A slim crossed roller bearing, 70 × 86 × 8, carries a robot's tool flange, and needs a housing between it and the cast aluminium wrist. Counting from the wrist's front face towards the tool: a Ø85 gear ring stands 2 mm proud of that face, which has eight M4 threads on Ø94; the bearing's outer ring lies from 31 to 39 and is clamped by a 3 mm retaining plate under the same screws. A 75 × 85 × 5 lip seal must keep grease away from the bearing. The flange's turning skirt surrounds everything with an inside diameter of 103. The bearing sees 31 N m of tilting at rest, and any play in it shows at the tool. Output: 1,000 a year.

Only 8.5 mm lie between the bearing's 86 mm and the skirt's 103, and the M4 screws must pass there too. The housing is Ø102, so its wall is 8 mm and leaves 1.75 mm on each side of a 4.5 mm hole. C45 bears that. It also grows with heat like the bearing, so the fit stays as it was bored.

The part is a plain ring, turned from tube to save chips. Its 85 mm bore slips over the gear ring's edge and is centred by it, with no extra spigot. The lip seal sits at the end of this bore, against an inner collar of Ø82. The bearing stands on the collar's other side.

The housing ends at 38.85 mm, 0.15 short of the bearing. The retaining plate therefore presses on the outer ring first and clamps it without play. The finish is blackened.

The part in build123d (millimetres):

```python
"""J6 housing, for the bearing of the robot's sixth axis. Z runs towards the tool; the wrist's front face lies at z = 70."""

import math
from collections import namedtuple
from build123d import *

Holes = namedtuple("Holes", "on spots d depth kind head", defaults=("drilled", None))  # drilled, reamed, tapped or tapped through; head: (diameter, depth) of a counterbore
Seat = namedtuple("Seat", "on steps")  # a stepped bore, H7 where it is bored to size: (diameter, depth, lead-in chamfer)
Flat = namedtuple("Flat", "on outline height")  # a milled face: what stands on it within the outline (corners, or a diameter) is cut away
Slot = namedtuple("Slot", "on length depth")  # a gauge slot along x, with round ends


def polar(r, angle):
    return r * math.cos(math.radians(angle)), r * math.sin(math.radians(angle))


def circle_of(pcd, count, start=0):
    return [polar(pcd / 2, start + 360 * k / count) for k in range(count)]


def above(z, on=Plane.XY, at=(0, 0)):
    """The face at height z of a plane, looking the same way."""
    return Plane(on.from_local_coords((*at, z)), on.x_dir, on.z_dir)


GAUGE = 5  # width of a gauge slot; this part has none
LEAD = 0.5
PITCH = {3: 0.5, 4: 0.7, 5: 0.8, 6: 1, 8: 1.25, 10: 1.5, 12: 1.75, 24: 1.5, 36: 1.5}  # coarse up to 12; 24 and 36 are fine threads
CLEAR = {3: 3.4, 4: 4.5, 5: 5.5, 6: 6.6, 8: 9, 10: 11, 12: 13.5}
TILT_NOSE = 70
J6_HOUSING_SPOTS = circle_of(94, 8, 22.5)
J6_SEAL = (75, 85, 5)
J6_SEAL_TO = 98.5
ROLLER_FROM = 101
ROLLER = (70, 86, 8)
ROLLER_NIP = ROLLER_FROM + ROLLER[2] - 0.15  # the housing ends short of the outer ring, so that the retainer clamps it
J6_HOUSING_OUTSIDE = [(51, TILT_NOSE), (51, ROLLER_NIP)]
J6_HOUSING_INSIDE = [(43, TILT_NOSE), (J6_SEAL[1] / 2, 70.5), (J6_SEAL[1] / 2, J6_SEAL_TO), (41, J6_SEAL_TO), (41, ROLLER_FROM), (43, ROLLER_FROM), (43, ROLLER_NIP - LEAD), (43.5, ROLLER_NIP)]
J6_HOUSING_SCREWS = Holes(above(109), J6_HOUSING_SPOTS, CLEAR[4], 109 - TILT_NOSE)
CUT = Mode.SUBTRACT
ASIDE = Mode.PRIVATE


def closed(arcs):
    """A face from arcs (start, middle, end) and corner points, joined by straight lines."""
    edges = [Edge.make_three_point_arc(*arc) for arc in arcs if len(arc) == 3]
    edges += [Edge.make_line(a[-1], b[0]) for a, b in zip(arcs, arcs[1:] + arcs[:1]) if (a[-1] - b[0]).length > 1e-6]
    face = Face(Wire(edges))
    return face if face.normal_at().Z > 0 else -face


def rounded(corners, grow=0):
    """A polygon of corners (x, y) or (x, y, radius). An anticlockwise one can be grown all round."""
    points, arcs = [Vector(*c[:2]) for c in corners], []
    for k, corner in enumerate(corners):
        a, b = (points[k] - points[k - 1]).normalized(), (points[(k + 1) % len(points)] - points[k]).normalized()
        turn = math.atan2(a.cross(b).Z, a.dot(b))
        p = points[k] + Vector(a.Y + b.Y, -a.X - b.X) * (grow / (1 + a.dot(b)))
        r = corner[2] + grow * math.copysign(1, turn) if corner[2:] and corner[2] else 0
        leg = r * math.tan(abs(turn) / 2)
        arcs.append([p - a * leg, p + (b - a).normalized() * (math.hypot(r, leg) - r), p + b * leg] if r > 0 else [p])
    return closed(arcs)


def wrapped(circles, grow=0):
    """The outline drawn anticlockwise round circles (x, y, radius); a negative radius is a hollow."""
    circles = [(Vector(x, y), r + grow) for x, y, r in circles]
    leaves = [math.degrees(math.atan2((q - p).Y, (q - p).X) - math.acos((r - s) / (q - p).length)) for (p, r), (q, s) in zip(circles, circles[1:] + circles[:1])]
    arcs = []
    for k, (centre, r) in enumerate(circles):
        sweep_angle = (leaves[k] - leaves[k - 1]) % math.copysign(360, r)
        arcs.append([centre + Vector(*polar(r, leaves[k - 1] + share * sweep_angle)) for share in (0, 0.5, 1)])
    return closed(arcs)


def round_face(d, at=(0, 0)):
    return Pos(*at) * Face(Wire.make_circle(d / 2))


def pad(sketch, start, end, on=Plane.XY, draft=0, edge=0, mode=Mode.ADD):
    """Extrudes a sketch between two heights of a plane; it narrows by the draft, and its far edge is rounded."""
    way = Plane((0, 0, 0), z_dir=(0, 0, end - start))
    solid = Solid.extrude(sketch, (0, 0, end - start))
    if draft:
        solid = solid.draft(solid.faces().sort_by(Axis(way.origin, way.z_dir))[1:-1], way, draft)
    if edge:
        solid = solid.fillet(edge, solid.faces().sort_by(Axis(way.origin, way.z_dir))[-1].edges())
    solid = on.offset(start) * solid
    return solid if mode == ASIDE else add(solid, mode=mode)


def spin(profile, on=Plane.XY, mode=Mode.ADD):
    """Revolves a profile of (radius, height) or (radius, height, fillet) about a plane's normal."""
    solid = on * Solid.revolve(Plane.XZ * rounded(profile), 360, Axis.Z)
    return solid if mode == ASIDE else add(solid, mode=mode)


def drill_depth(holes):
    """How deep the drill's full diameter goes: past a blind thread or reamed length."""
    return holes.depth + {"tapped": 2 * PITCH.get(holes.d, 0), "reamed": 1}.get(holes.kind, 0)


def drill_size(holes):
    return holes.d - (PITCH[holes.d] if "tapped" in holes.kind else 0.2 * (holes.kind == "reamed"))


def machine(*features):
    """Cuts flats, slots, seats and holes, in the order given."""
    for feature in features:
        if isinstance(feature, Flat):
            pad(rounded(feature.outline) if isinstance(feature.outline, list) else round_face(feature.outline), 0, feature.height, feature.on, mode=CUT)
        elif isinstance(feature, Slot):
            pad(wrapped([(side * (feature.length - GAUGE) / 2, 0, GAUGE / 2) for side in (-1, 1)]), 1, -feature.depth, feature.on, mode=CUT)
        elif isinstance(feature, Seat):
            profile, top = [(0, 0)], 0
            for d, depth, lead in feature.steps:
                profile += [(d / 2 + lead, -top)] * bool(lead) + [(d / 2, -top - lead), (d / 2, -depth)]
                top = depth
            spin(profile + [(0, -top)], feature.on, CUT)
        else:
            head, sunk = feature.head or (feature.d, 0)
            profile = [(0, 1), (head / 2, 1), (head / 2, -sunk)] if sunk else [(0, 0)]
            profile += [(feature.d / 2, -sunk), (feature.d / 2, -feature.depth)]
            if drill_depth(feature) > feature.depth:
                profile += [(drill_size(feature) / 2, -feature.depth), (drill_size(feature) / 2, -drill_depth(feature))]
            add([spin(profile + [(0, -drill_depth(feature))], above(0, feature.on, spot), ASIDE) for spot in feature.spots], mode=CUT)


def turned(outside, inside, *features):
    """A ring or sleeve between two profiles that both rise along z."""
    with BuildPart() as ring:
        spin(outside + inside[::-1])
        machine(*features)
    return ring.part


result = turned(J6_HOUSING_OUTSIDE, J6_HOUSING_INSIDE, J6_HOUSING_SCREWS)
```
